A motor's power socket is screwed to a metal elbow, and this part seals the joint. Sizes are centred on the cable opening, width by height.
- Elbow: flat milled face with an opening of 24 x 34 mm.
- Socket frame: a recess of 38.4 x 47.4 mm, 1.2 mm deep, faces the elbow. Round it the two metals must touch, since they carry the earth.
- In the recess's floor is a hole of 29.8 x 39.8 mm. A notch 8 mm wide at the middle of each short end lengthens it to 41.4 mm.
- A plastic plate of 29 x 39 mm fills the hole, level with the floor. The plug pushes it toward the elbow, and it must stay put.
- Water jets, dust, some oil; up to 80 °C.
- One a motor, 4,000 a year.

The metal faces set the squeeze, so only the free thickness is mine to choose. At 1.5 mm the recess presses the gasket to 1.2 mm, which is 20%. NBR stands oil and 80 °C, and a flat ring is cut from sheet on a steel-rule die.

The outside is 37.6 x 46.6 mm. That leaves 0.4 mm all round in the recess, where some of the squeezed rubber can go, and keeps it out from between the earthing faces.

The opening is 25 x 35 mm, half a millimetre clear of the elbow's edge on every side. It is smaller than the plastic plate, so the gasket also lies 2 mm under the plate's rim and backs it against the plug's push. That support is soft, and the plate can give a little.

On the frame's floor the sealing land is 3.9 mm wide at the sides and 3.4 mm at the ends. At the two notches it narrows to 2.6 mm, the joint's weakest place.

The part in build123d (millimetres):

```python
"""Frame gasket."""

from build123d import *

FRAME_GASKET_T = 1.5
TUNNEL = (24, 34)
FRAME_GASKET = (37.6, 46.6)


def grown(size, by):
    return size[0] + 2 * by, size[1] + 2 * by


FRAME_GASKET_SHAPE = (FRAME_GASKET, 7, grown(TUNNEL, 0.5), 4, FRAME_GASKET_T)  # outside, radius, opening, radius, thickness


def flat_ring(outside, outer_r, opening, inner_r, thickness):
    with BuildPart() as gasket:
        with BuildSketch():
            RectangleRounded(*outside, outer_r)
            RectangleRounded(*opening, inner_r, mode=Mode.SUBTRACT)
        extrude(amount=thickness)
    return gasket.part


result = flat_ring(*FRAME_GASKET_SHAPE)
```
